The fixed half of a ball joint on a pick robot, running dry in an acetal cup. 1,200 a year.

- Datum: the flat aluminium flank that it is screwed to, with an M8 thread 16 deep.
- Ball: 16 mm, centre 25 from the flank.
- The cup comes from the outer end, and its face reaches 2 mm past the ball's centre toward the flank. It swings 35° to each side.
- Load: 1,100 N through the ball's centre, parallel to the flank, reversing with every move.
- It must not work loose, and a spanner must reach it from the side.
- Splashes; no grease, no boot.

A dry plastic cup needs a hard, smooth ball that doesn't rust: 420 stainless, turned in one chucking, hardened through, and the ball ground.

The neck is 7 mm so that the cup can swing. Its worst section is 12 from the ball's centre: 1,100 × 12 = 13 N m gives about 390 MPa, which hardened 420 bears. From there a cone widens to an 11 mm hexagon.

At the flank the moment is 1,100 × 25 = 27.5 N m, too much for a thread that reverses. So the hexagon's foot stays round, 13 across and 2 high, as a seat. Tightened to 20 N m, about 14 kN, it stays shut up to some 31 N m. A 6 mm relief, 4.5 long, lets the shank stretch and keeps the first threads out of the bending.

The part in CadQuery (millimetres):

```python
"""Ball stud. Its shoulder is z = 0, the ball above it."""

import math
import cadquery as cq

ROD_SPAN = 96
TIP_W = 46
BALL_D, NECK_D, STUD_M, STUD_THREAD, STUD_HEX, STUD_HEX_L, STUD_CONE = 16, 7, 8, 14.5, 11, 8, 5
STUD_SEAT_D, STUD_SEAT_T = 13, 2  # the hexagon's foot stays round, and is drawn down with 20 N m
STUD_RELIEF_D, STUD_RELIEF_L, STUD_RELIEF_R, BALL_FLAT_R = 6, 4.5, 0.75, 2.5  # the long relief gives, so that the seat bears the bending and not the thread
STUD_L = (ROD_SPAN - TIP_W) / 2
BALL_FLAT = math.sqrt(BALL_D**2 / 4 - BALL_FLAT_R**2)
NECK_END = STUD_L - math.sqrt(BALL_D**2 - NECK_D**2) / 2

r, relief, seat = STUD_M / 2, STUD_RELIEF_D / 2, STUD_SEAT_D / 2
stud = (
    cq.Workplane("XZ")
    .polyline([
        (BALL_FLAT_R, STUD_L + BALL_FLAT), (0, STUD_L + BALL_FLAT), (0, -STUD_THREAD), (r - 1, -STUD_THREAD), (r, 1 - STUD_THREAD), (r, -STUD_RELIEF_L), (relief, -STUD_RELIEF_L),
        (relief, 0), (seat, 0), (seat, STUD_HEX_L), (STUD_HEX / 2, STUD_HEX_L), (NECK_D / 2, STUD_HEX_L + STUD_CONE), (NECK_D / 2, NECK_END),
    ])
    .threePointArc((BALL_D / 2, STUD_L), (BALL_FLAT_R, STUD_L + BALL_FLAT))
    .close()
    .revolve(360, (0, 0, 0), (0, 1, 0))
    .edges("%CIRCLE")
    .filter(lambda e: abs(e.radius() - relief) < 0.01)
    .fillet(STUD_RELIEF_R)
)
around_hex = (
    cq.Workplane("XY", origin=(0, 0, STUD_SEAT_T))
    .circle(STUD_HEX + 1)
    .polygon(6, (STUD_HEX + 0.02) / math.cos(math.pi / 6))
    .extrude(STUD_HEX_L - STUD_SEAT_T)
)

result = stud.cut(around_hex)
```
